The first stage of a planetary track drive needs a carrier for its three planets. Distances run outward from the end face of the next stage's carrier.

- Planets: 64.8 mm across and 11 mm wide, from 10.1 to 21.1 mm, on a 48 mm radius. A 1 mm washer lies at each side. Pins are 25.04 mm in diameter.
- Ring gear: 153.6 mm inside the teeth.
- Input sun: 39.2 mm across, enters from the outer end.
- Output: the second stage's sun, 17 teeth of module 2, turned down to 37.2 mm, reaches from 2 to 9.5 mm and must turn with the carrier.
- The inner face of the hub's cover lies at 31.5 mm.
- Torque 366 N m, or 2.5 kN on each pin. About 350 rpm, in oil.
- 300 a year.

Each pin carries 2.5 kN about 10 mm from the middle of an inner cheek. Held there alone, it would lever at 26 N m on 7 mm of grip and tilt its planet. So the carrier is a cage with a second cheek, 5.3 mm thick, in one piece of 42CrMo4.

It is turned to 130 mm, which leaves 4.5 mm outside the pins and clears the ring. It ends 4 mm before the cover. Three windows, 72 mm wide, are milled from the rim so that the planets go in sideways. The 13.2 mm between the cheeks holds planet and washers with 0.2 mm of float. The inside is bored to 101 mm, and a 52 mm hole lets the input sun through.

The pins are pressed into 25 mm bores, and a 3 mm radial hole takes a locking pin for each. The inner cheek is broached to the second sun's tooth form, so its teeth serve as the spline.

The model, in CadQuery:

```python
"""Fast carrier. Z runs outward along its axis; the end face of the next stage's carrier lies at z = 81.5."""

import math
import cadquery as cq

MODULE = 2
SUN_Z = 17
PLANET_Z = 31
BACKLASH = 0.1
SHIFT = 0.3  # profile shift: plus on the suns, minus on the planets and the ring
ORBIT = MODULE * (SUN_Z + PLANET_Z) / 2
PIN_D = 25
PIN_LOCK = 3
WASHER_T = 1
END_FLOAT = 0.2
FAST = dict(planets=3, d=130, plate=(83.5, 90.5), end=109, width=11)  # first stage
WINDOW_W, WINDOW_R, WINDOW_FLOOR, CAGE_ROOM, CHEEK_HOLE = 72, 6, 35, 101, 52  # inside both carriers


def polar(r, degrees):
    return (r * math.cos(math.radians(degrees)), r * math.sin(math.radians(degrees)))


def flank(module, teeth, root, tip, thicker):
    """(radius, half angle) along an involute flank of 20 degrees."""
    r, pressure = module * teeth / 2, math.radians(20)
    base = r * math.cos(pressure)
    half = (math.pi * module / 2 + thicker) / (2 * r) + math.tan(pressure) - pressure
    t0, t1 = (math.sqrt(max(v / base, 1) ** 2 - 1) for v in (root, tip))
    rolls = [t0 + (t1 - t0) * k / 4 for k in range(5)]
    return [(base * math.hypot(1, t), math.degrees(half - t + math.atan(t))) for t in rolls]


def toothed(z, module, teeth, root, tip, thicker):
    """The outline of a gear with a tooth on +X."""
    points, pitch = flank(module, teeth, root, tip, thicker), 360 / teeth
    foot = points[0][1]
    outline = cq.Workplane("XY", origin=(0, 0, z)).moveTo(*polar(root, -foot))
    for k in range(teeth):
        mid = k * pitch
        rising = [polar(r, mid - a) for r, a in points]
        falling = [polar(r, mid + a) for r, a in reversed(points)]
        outline = (
            outline.spline(rising[1:], includeCurrent=True)
            .threePointArc(polar(tip, mid), falling[0])
            .spline(falling[1:], includeCurrent=True)
            .threePointArc(polar(root, mid + pitch / 2), polar(root, mid + pitch - foot))
        )
    return outline.close()


def window_top(stage):
    """The inner face of a carrier's second cheek."""
    return stage["plate"][1] + stage["width"] + 2 * WASHER_T + END_FLOAT


SUN_D = 2 * MODULE * (SUN_Z / 2 + SHIFT + 1)
SUN_SOCKET = (MODULE, SUN_Z, 16.5, SUN_D / 2 - 1.02, 2 * SHIFT * MODULE * math.tan(math.radians(20)) - BACKLASH)


def half_section(stage, bore, edge=0.5):
    """A turned section: its outer and its inner contour."""
    (z0, floor), top, end = stage["plate"], window_top(stage), stage["end"]
    rim, room, hole = stage["d"] / 2, CAGE_ROOM / 2, CHEEK_HOLE / 2
    return [
        (rim - edge, z0),
        (rim, z0 + edge),
        (rim, end - edge),
        (rim - edge, end),
        (hole + edge, end),
        (hole, end - edge),
        (hole, top),
        (room, top),
        (room, floor),
        (bore / 2, floor),
        (bore / 2, z0 + edge),
        (bore / 2 + edge, z0),
    ]


def planet_room(stage):
    """What one planet takes out of its carrier: a window between the cheeks, the pin's bore through both, and the hole for the spring pin that locks it."""
    (z0, floor), top, rim = stage["plate"], window_top(stage), stage["d"] / 2
    window = (
        cq.Workplane("YZ", origin=(WINDOW_FLOOR, 0, (floor + top) / 2))
        .rect(WINDOW_W, top - floor)
        .extrude(rim)
        .edges("|X")
        .fillet(WINDOW_R)
    )
    pin = cq.Workplane("XY", origin=(ORBIT, 0, z0)).circle(PIN_D / 2).extrude(stage["end"] - z0)
    lock = (
        cq.Workplane("YZ", origin=(ORBIT, 0, (z0 + floor) / 2))
        .circle(PIN_LOCK / 2)
        .extrude(2 * (rim - ORBIT))
    )
    return window.union(pin).union(lock)


(z0, z1), room = FAST["plate"], planet_room(FAST)
carrier = (
    cq.Workplane("XZ")
    .polyline(half_section(FAST, 2 * SUN_SOCKET[2]))
    .close()
    .revolve(360, (0, 0, 0), (0, 1, 0))
)
for k in range(FAST["planets"]):
    carrier = carrier.cut(room.rotate((0, 0, 0), (0, 0, 1), k * 360 / FAST["planets"]))
carrier = carrier.cut(toothed(z0, *SUN_SOCKET).extrude(z1 - z0))

result = carrier
```
